On a 96-channel pipettor, each channel ends in a nozzle that takes a disposable tip, seals it and lets air through. The tips have a 7.4 mm bore at the mouth, narrowing by 0.07 mm per mm. Once seated, their mouths must hang 9 mm below the flat underside of the aluminium head.

The nozzle sits in a 7 mm reamed bore in that underside. A piston in the same bore comes down to 4.4 mm above the underside. Between head and tips lies a stripper plate, 8 mm thick, whose 8 mm holes slide 4.5 mm down along the nozzles.

Seating loads each nozzle with 1000 / 96 = 10.4 N. The nozzles are wiped daily with 70 % ethanol. We need 28,800 a year.

The tip's own taper sets the shape. The cone widens by the same 0.07 mm per mm from a nominal 6.8 mm at its end, so 9 mm up, where the mouth sits, it measures 7.43 mm. That is 0.03 mm over the tip's bore, which stretches and seals. With 9 mm inside the tip and 9 mm up to the head, the nozzle stands 18 mm out.

The taper stops after 13 mm, at 7.71 mm. Carried on to the head it would reach 8.06 mm and jam in the stripper's 8 mm holes.

The 7.03 mm spigot presses into the bore. It is 4 mm long and stays 0.4 mm short of the piston. The shoulder round it carries the seating force: 10.4 N / 7.9 mm² = 1.3 MPa.

Stainless 303 turns easily from bar and stands ethanol. The spigot is then ground, because a 0.03 mm interference leaves little tolerance. Both ends have lead-ins, and a 2.5 mm bore carries the air.

The model, in CadQuery:

```python
"""Nozzle."""

import cadquery as cq

PRESS = 0.03
BORE_D = 7
CONE_D, CONE_L, CONE_LEAD, TAPER, NOZZLE_L, NOZZLE_BORE, SPIGOT_D, SPIGOT_L = 6.8, 13, 0.5, 0.07, 18, 2.5, BORE_D + PRESS, 4

bore, top, spigot = NOZZLE_BORE / 2, (CONE_D + TAPER * CONE_L) / 2, SPIGOT_D / 2
nozzle = (
    cq.Workplane("XZ")
    .polyline([
        (bore, -NOZZLE_L),
        (CONE_D / 2 - CONE_LEAD, -NOZZLE_L),
        ((CONE_D + TAPER * CONE_LEAD) / 2, CONE_LEAD - NOZZLE_L),
        (top, CONE_L - NOZZLE_L),
        (top, 0),
        (spigot, 0),
        (spigot, SPIGOT_L - 0.4),
        (spigot - 0.15, SPIGOT_L),
        (bore, SPIGOT_L),
    ])
    .close()
    .revolve(360, (0, 0, 0), (0, 1, 0))
)

result = nozzle
```
